Top cover of a manual valve; it holds the drive nut against thrust both ways. Datum: its underside, which lies on a 70 mm guide disc.

It must centre in that disc's pocket, 26 mm across. The nut's 15.9 mm neck passes through the middle. A thrust washer, 16.1 by 19 mm, presses upwards on a face 1.5 mm below the datum. A steel bearing collar, 19.04 mm outside and 16 mm inside, stands with its lower end at the datum and must sit fast and square.

Six M4 × 20 screws on a 58.7 mm circle, with spring washers 7 mm across and 1.2 mm thick, hold the stack; their tips must reach 15 mm below the datum. The handwheel's hub turns 13 mm above it.

A strong hand puts 2.6 kN on the washer, or the same downwards on the collar. Air must pass out of the pocket. Normal room air, and bakes at 150 °C with the valve; 400 pieces a year.

Both thrusts meet at one ledge. A 19 mm well, 5 mm deep, takes the collar from above, and the 1.5 mm spigot below forms its floor. The collar stands on that floor and the washer presses on its underside. Round the well it shears at 2.6 kN ÷ (π × 19 × 1.5 mm²) = 29 MPa.

Bending governs the disc. Pushed up in the middle and held at the screws, a 5 mm plate sees roughly 1.9 F/t², about 200 MPa. The collar's 0.04 mm grip presses on the well at about 42 MPa and adds 48 MPa of hoop tension there. Together that makes about 270 MPa (von Mises), barely within 6061-T6's 276 MPa yield, while a 4 mm disc would see about 310 MPa from bending alone. At 150 °C the yield drops to about 214 MPa, so the valve must not be baked or turned hot under full thrust.

The spigot is 25.9 mm across to centre in the pocket, and its 16.5 mm bore clears the neck. Counterbores 8 mm wide and 1.2 mm deep sink the spring washers, so the screws reach their depth. A 1.5 mm hole beside the well lets the air out; it raises the stress locally, past yield, so the 2.6 kN case needs a test.

It is turned and drilled, then black anodised with the well masked, so the coat doesn't alter the press fit. In a bake the aluminium outgrows the steel collar by about 0.016 mm, which leaves 0.024 mm of grip.

CAD program (CadQuery, mm):

```python
"""Bonnet."""

import math
import cadquery as cq

EDGE = 0.5  # chamfer on the disc's rims
FIT = 0.1  # play of spigots and journals before anodising, taken off the shaft
STACK_D = 70
BONNET_T = 5
SCREWS = 6
SCREW_CIRCLE = 58.7
SCREW_HOLE = 4.5
LOCK_T = 1.2
SPOTFACE_D = 8
POCKET_D = 26
BONNET_SPIGOT = 1.5
BONNET_BORE, WELL_DEPTH = 16.5, 5  # the collar is pressed into the well
VENT_D, VENT_R, VENT_ANGLE = 1.5, 11.35, 135  # lets air out of the pocket below
COLLAR_D = 19


def polar(radius, angle):
    return radius * math.cos(math.radians(angle)), radius * math.sin(math.radians(angle))


bonnet = (
    cq.Workplane("XY")
    .circle(STACK_D / 2)
    .extrude(BONNET_T)
    .edges("%CIRCLE")
    .chamfer(EDGE)
    .faces("<Z")
    .workplane(origin=(0, 0, 0))
    .circle((POCKET_D - FIT) / 2)
    .extrude(BONNET_SPIGOT)
)
bonnet = (
    bonnet.faces(">Z")
    .workplane(origin=(0, 0, BONNET_T))
    .cboreHole(BONNET_BORE, COLLAR_D, WELL_DEPTH)
    .faces(">Z")
    .workplane(origin=(0, 0, BONNET_T))
    .polarArray(SCREW_CIRCLE / 2, 0, 360, SCREWS)
    .cboreHole(SCREW_HOLE, SPOTFACE_D, LOCK_T)
    .faces(">Z")
    .workplane(origin=(0, 0, BONNET_T))
    .pushPoints([polar(VENT_R, VENT_ANGLE)])
    .hole(VENT_D)
)

result = bonnet
```
